The back half of a camera's tilting head closes over the electronics and must let 2.3 W escape all day in rooms up to 35 °C. Taking the ball's centre as datum, with y to the rear, the front half ends at y = 0 in an 83 mm circle cut flat 34.3 mm either side, with a lip 1.5 mm long lying 1.1 to 2 mm under the surface but left out on the flats within 15.5 mm above and below centre, and with bosses for 2.6 mm screws at (±26.4, ±24.9). Both halves close round fixed 24 mm journals on the side-to-side axis, and share up to 30 N pressed on top. A heat spreader, 49 x 36 mm, needs seats at y = 30.1 for 2 mm screws 13.5 mm above and below centre. The ball swings from 10° up to 25° down in a bowl of 42.3 mm radius, whose rim stands 22.5 mm below centre at the back; 20,000 shells are wanted yearly.

The front half sets the outline, so this half continues the 41.5 mm ball, 0.8 mm clear of the bowl. It is moulded in ABS with a 2 mm wall and drawn straight to the rear. Everything is laid out along that line, so no slide is needed.

Four deep wells, about 5.3 mm wide, bring the screw heads to a 2 mm floor near the seam, where 8 mm screws reach the front bosses. A groove takes the front half's lip, and a half-round seat on each side, with 0.3 mm of play, closes over the journal.

Heat leaves through twenty slots, ten low and ten high, each about 2 mm wide and 18 mm long. That gives each row roughly 360 mm² and a height difference that makes the air rise. The bowl's rim hides part of the low row, though: about 210 mm² of it stays open with the camera level, and only about 90 mm² when it looks 10° up. The wall must pass what the air then doesn't carry, so a heat run in that pose, at 2.3 W and 35 °C, comes before the mould is cut. The slots taper 0.6° so that the steel pulls out.

Two slim bosses carry the heat spreader, which therefore meets its heat source only as the shell is closed.

CAD program (build123d, mm):

```python
"""Rear shell."""

import math
from build123d import *

DRAFT = 1.0
CLEAR = 2.9
HEAD_ROOM = 5.6
SMALL_BOSS = 4.2
SMALL_PILOT = 1.6
BOARD_T = 1.0
JOURNAL_D = 24
BUSH_FLANGE_R = 14.5
RUNNING_PLAY = 0.3
BALL_R, FLAT_X, FLAT_DRAFT, SHELL_WALL, LIP = 41.5, 34.3, 0.7, 2.0, 1.5
SHELL_SCREWS = [(x, z) for x in (-26.4, 26.4) for z in (-24.9, 24.9)]
MAIN_Y = 23.2
CHIP_H = 0.85
THERMAL_T = 1.5
SPREADER_Y = MAIN_Y + BOARD_T + CHIP_H + 0.75 * THERMAL_T  # front of the heat spreader's own boss, which squeezes a thermal pad on the processor by 25%
SPREADER_T = 1.21
EMBOSS_H = 2.7
SPREADER_BACK = SPREADER_Y + EMBOSS_H + SPREADER_T
SPREADER_SCREWS = [(0, -13.5), (0, 13.5)]
VENTS, VENT_W, VENT_Z = [4.8, 8.4, 12, 15.6, 19.2], 2, (12, 30)  # x of the slots on each side, low and high in the ball's back


def tan(degrees):
    return math.tan(math.radians(degrees))


def about_z(x=0, y=0):
    """Plane of a profile (radius, z) that turns about an upright axis."""
    return Plane((x, y, 0), (1, 0, 0), (0, -1, 0))


def about_y(x=0, z=0):
    """Plane of a profile (radius, y) that turns about an axis from front to back."""
    return Plane((x, 0, z), (0, 0, 1), (-1, 0, 0))


def about_x(y=0, z=0):
    """Plane of a profile (radius, x) that turns about an axis from side to side."""
    return Plane((0, y, z), (0, 0, 1), (0, 1, 0))


def facing(y):
    """Sketch plane (x, z) at y, looking to the front."""
    return Plane.XZ.offset(-y)


def face_up(builder):
    """A sketch's one face, turned so that it extrudes along its plane's normal."""
    face = builder.sketch.face()
    return face if face.normal_at().Z > 0 else -face


def figure(corners):
    """A closed figure; a third number rounds that corner."""
    with BuildSketch() as sketch:
        Polygon(*[c[:2] for c in corners], align=None)
        for x, y, radius in (c for c in corners if len(c) == 3):
            fillet(sketch.vertices().sort_by_distance((x, y, 0))[0], radius)
    return face_up(sketch)


def turn(profile, about=about_z, at=((0, 0),), mode=Mode.ADD):
    """Revolves a profile (radius, height) at each place."""
    section = figure(profile) if isinstance(profile, list) else profile
    for place in at:
        plane = about(*place)
        revolve(plane * section, Axis(plane.origin, plane.y_dir), mode=mode)


def peg(diameter, tip, root, draft=DRAFT):
    """Profile of a boss or pocket that has this diameter at its tip and widens toward its root."""
    return [(0, tip), (diameter / 2, tip), (diameter / 2 + abs(root - tip) * tan(draft), root), (0, root)]


def pilot(diameter, mouth, end):
    """Profile of a drafted pilot hole for a thread-forming screw, which has this diameter 3 mm down."""
    way = math.copysign(1, end - mouth)
    radius = lambda depth: diameter / 2 + (3 - depth) * tan(0.55)
    return [(0, mouth), (radius(0) + 0.3, mouth), (radius(0.3), mouth + 0.3 * way), (radius(abs(end - mouth)), end), (0, end)]


def half_ball(inset, side, face=0):
    """The front (-1) or back (1) half of the ball with its flat sides, less an even layer; the front ends at face."""
    flat = FLAT_X - inset
    with BuildPart() as half:
        with BuildSketch() as quarter:
            Circle(BALL_R - inset)
            with Locations((0, side * (abs(face) or 50) / 2)):
                Rectangle(50, abs(face) or 50, align=(Align.MIN, Align.CENTER), mode=Mode.INTERSECT)
        half.pending_faces.clear()
        turn(quarter.sketch, about_y)
        narrow = flat - 50 * tan(FLAT_DRAFT)
        extrude(figure([(-flat, 0), (flat, 0), (narrow, side * 50), (-narrow, side * 50)]), 50, both=True, mode=Mode.INTERSECT)
    return half.part


def seam(inset):
    """The ball's section at its seam, less an even layer."""
    with BuildSketch() as sketch:
        Circle(BALL_R - inset)
        Rectangle(2 * (FLAT_X - inset), 100, mode=Mode.INTERSECT)
    return face_up(sketch)


def wall_boss(place, width):
    """Section of a boss that is joined to the wall behind it."""
    with BuildSketch() as sketch:
        with Locations(Pos(*place) * Rot(0, 0, math.degrees(math.atan2(place[1], place[0]))) * Pos(5, 0)):
            SlotCenterToCenter(10, width)
    return face_up(sketch)


def vents():
    """Air comes in through the lower row, rises past the electronics and the heat spreader, and leaves through the upper row."""
    low, high = VENT_Z
    with BuildPart() as slots:
        with BuildSketch(facing(BALL_R)):
            with Locations(*[(i * x, k * (low + high) / 2) for x in VENTS for i in (-1, 1) for k in (-1, 1)]):
                SlotOverall(high - low, VENT_W + 0.3, rotation=90)
        extrude(amount=28, taper=0.6)
    return slots.part


with BuildPart() as room:
    add(half_ball(SHELL_WALL, 1))
    for place in SHELL_SCREWS:
        extrude(facing(26) * wall_boss(place, 8.6), 26, taper=0.7, mode=Mode.SUBTRACT)
    turn(peg(SMALL_BOSS, SPREADER_BACK, 40), about_y, SPREADER_SCREWS, Mode.SUBTRACT)
with BuildPart() as shell:
    add(half_ball(0, 1))
    add(room.part, mode=Mode.SUBTRACT)
    with BuildSketch(facing(0)):
        add(seam(SHELL_WALL / 2 - 0.05))
        add(seam(SHELL_WALL + 0.1), mode=Mode.SUBTRACT)
        Rectangle(100, 2 * BUSH_FLANGE_R + 1.6, mode=Mode.SUBTRACT)
    extrude(amount=-LIP - 0.15, mode=Mode.SUBTRACT)
    turn(peg(JOURNAL_D + RUNNING_PLAY, -40, 40, 0), about_x, mode=Mode.SUBTRACT)
    turn(peg(HEAD_ROOM - 0.3, SHELL_WALL, 30, 0.7), about_y, SHELL_SCREWS, Mode.SUBTRACT)
    turn(peg(CLEAR, 0, SHELL_WALL, 0), about_y, SHELL_SCREWS, Mode.SUBTRACT)
    turn(pilot(SMALL_PILOT, SPREADER_BACK, SPREADER_BACK + 7.4), about_y, SPREADER_SCREWS, Mode.SUBTRACT)
    add(vents(), mode=Mode.SUBTRACT)

result = shell.part
```
